This is the visible wall plate of a plug-in swing-arm lamp. It carries the arm and hides the wiring. Positions are from the wall plane and the plate's centre.

- Hangs on two 8-32 studs, 46.5 mm above and below centre. They stand on a bar whose front is 6.5 mm from the wall, with a collar 6.2 mm across and 1.2 mm high round each stud.
- Two hollow 10 mm posts, 19 mm above and below centre, clamp to a flat front 28 mm from the wall. Each has a 19 mm collar in front, and a 15 mm toothed washer and a nut behind. The posts end 19.4 mm from the wall.
- The arm puts up to 9.3 N m and 44 N downwards on the posts together.
- A cord bushing snaps into the underside: hole 11.1 mm, flats 10 mm apart.
- An 8-32 thread-forming earth screw, 9.5 mm long, needs a seat inside.
- Free wall: 100 × 220 mm. Indoors, blue-grey.
- 20,000 a year.

The plate needs a decorative front, three internal seats and a cord hole. At 20,000 a year a zinc die casting gives all of these in one shot, with one slide for the cord hole.

The outline is an 86 × 190 mm octagon with a bevel and four shallow steps. The skirt is 1.6 mm thick. The flat face, which takes the posts' clamping and the arm's moment, is 2.5 mm. Its stiffness is to be tested.

Two bosses run back from the face to 6.5 mm from the wall, so the stud nuts clamp them on the bar and not on a hollow face. Their holes open from 4.8 to 6.8 mm, which gives the core its draft and clears the bar's collars.

The earth screw forms its thread in a cored hole tapering from 4.0 to 3.7 mm. It is 10.5 mm deep, so the screw cannot bottom. Paint goes on the outside only, which leaves bare metal for the earth contacts.

The part in FreeCAD (millimetres):

```python
"""Backplate."""

import math
import FreeCAD as App
import Part
from FreeCAD import Vector

PLATE_W, PLATE_H, CORNER_W, CORNER_H = 86, 190, 21, 30
SKIRT_H, DRAFT, BEVEL_W, BEVEL_H = 16, 2, 10.5, 7
STEPS, STEP_W, STEP_H, STEP_DRAFT = 4, 3.5, 1.25, 6
PLATE_D = SKIRT_H + BEVEL_H + STEPS * STEP_H
STUD_Y = 46.5
CORD_Z, CORD_HOLE, CORD_FLATS = 8, 11.1, 10  # 7/16 inch hole with two flats, for a strain relief bushing
WALL, FACE_T, STUD_HOLE, IPS_HOLE = 1.6, 2.5, 4.8, 10.6
BOSS_D, BOSS_MOUTH = 10, 6.8  # round each stud, down to the mounting bar
EARTH_X, EARTH_Y, EARTH_Z = 13, -34, 14
EARTH_MOUTH, EARTH_FLOOR, EARTH_HOLE_L = 4, 3.7, 10.5  # cored hole for a thread-forming 8-32 screw
BAR_T = 2
BAR_RISE = 4.5
BAR_H = BAR_RISE + BAR_T
BODY_H = 19


def tan(degrees):
    return math.tan(math.radians(degrees))


def octagon(inset, z):
    """The backplate's outline, drawn in by inset, at z from the wall."""
    turn = math.degrees(math.atan2(CORNER_H, CORNER_W))
    x, y = PLATE_W / 2 - inset, PLATE_H / 2 - inset
    end_x = PLATE_W / 2 - CORNER_W - inset * tan(turn / 2)
    side_y = PLATE_H / 2 - CORNER_H - inset * tan((90 - turn) / 2)
    right = [(end_x, -y), (x, -side_y), (x, side_y), (end_x, y)]
    return [Vector(a, b, z) for a, b in right + [(-a, -b) for a, b in right]]


def frustum(inset, z, height, run):
    """A solid on the outline at z, whose sides lean in by run over its height."""
    low, high = octagon(inset, z), octagon(inset + run, z + height)
    loops = [low, high]
    for i in range(len(low)):
        loops.append([low[i - 1], low[i], high[i], high[i - 1]])
    faces = [Part.Face(Part.makePolygon(loop + [loop[0]])) for loop in loops]
    return Part.Solid(Part.Shell(faces))


def cord_seat():
    """The hole with two flats that the bushing snaps into, through the bottom of the skirt."""
    flats = Part.makeBox(
        2 * CORD_HOLE, 2 * WALL, CORD_FLATS, Vector(-CORD_HOLE, -PLATE_H / 2, CORD_Z - CORD_FLATS / 2)
    )
    hole = Part.makeCylinder(CORD_HOLE / 2, 2 * WALL, Vector(0, -PLATE_H / 2, CORD_Z), Vector(0, 1, 0))
    return hole.common(flats)


def plate_body():
    skirt = SKIRT_H * tan(DRAFT)
    body = frustum(0, 0, SKIRT_H, skirt)
    body = body.fuse(frustum(skirt, SKIRT_H, BEVEL_H, BEVEL_W))
    for i in range(STEPS):
        step = frustum(
            skirt + BEVEL_W + i * STEP_W, SKIRT_H + BEVEL_H + i * STEP_H, STEP_H, STEP_H * tan(STEP_DRAFT)
        )
        body = body.fuse(step)
    return body


def plate_hollow():
    """The room behind the backplate: it follows skirt and bevel, and runs smoothly under the steps."""
    skirt_h = SKIRT_H - WALL / 2
    skirt = WALL + skirt_h * tan(DRAFT)
    bevel = frustum(skirt, skirt_h, BEVEL_H, BEVEL_W)
    steps_h = PLATE_D - FACE_T - skirt_h - BEVEL_H
    under_steps = frustum(skirt + BEVEL_W, skirt_h + BEVEL_H, steps_h, steps_h * STEP_W / STEP_H)
    hollow = frustum(WALL, 0, skirt_h, skirt_h * tan(DRAFT)).fuse(bevel).fuse(under_steps)
    return hollow.makeFillet(WALL / 2, [e for e in hollow.Edges if e.BoundBox.ZMax > 0.01])


plate = plate_body().cut(plate_hollow()).cut(cord_seat())

for x, y, z in ((0, STUD_Y, BAR_H), (0, -STUD_Y, BAR_H), (EARTH_X, EARTH_Y, EARTH_Z)):
    height = PLATE_D - FACE_T - z
    plate = plate.fuse(
        Part.makeCone(BOSS_D / 2, BOSS_D / 2 + height * tan(DRAFT), height, Vector(x, y, z))
    )
# the roots of the bosses, on the back of the face
roots = [
    e
    for e in plate.Edges
    if not e.Degenerated
    and isinstance(e.Curve, Part.Circle)
    and e.Curve.Radius > BOSS_D / 2
    and abs(e.Curve.Center.z - (PLATE_D - FACE_T)) < 0.01
]
plate = plate.makeFillet(WALL / 2, roots)

for y in (-STUD_Y, STUD_Y):
    plate = plate.cut(
        Part.makeCone(BOSS_MOUTH / 2, STUD_HOLE / 2, PLATE_D - BAR_H, Vector(0, y, BAR_H))
    )
# the earth screw forms its thread in this cored hole
plate = plate.cut(
    Part.makeCone(EARTH_MOUTH / 2, EARTH_FLOOR / 2, EARTH_HOLE_L, Vector(EARTH_X, EARTH_Y, EARTH_Z))
)
for y in (-BODY_H, BODY_H):
    plate = plate.cut(Part.makeCylinder(IPS_HOLE / 2, PLATE_D, Vector(0, y, 0)))

result = plate
Part.show(result)
```
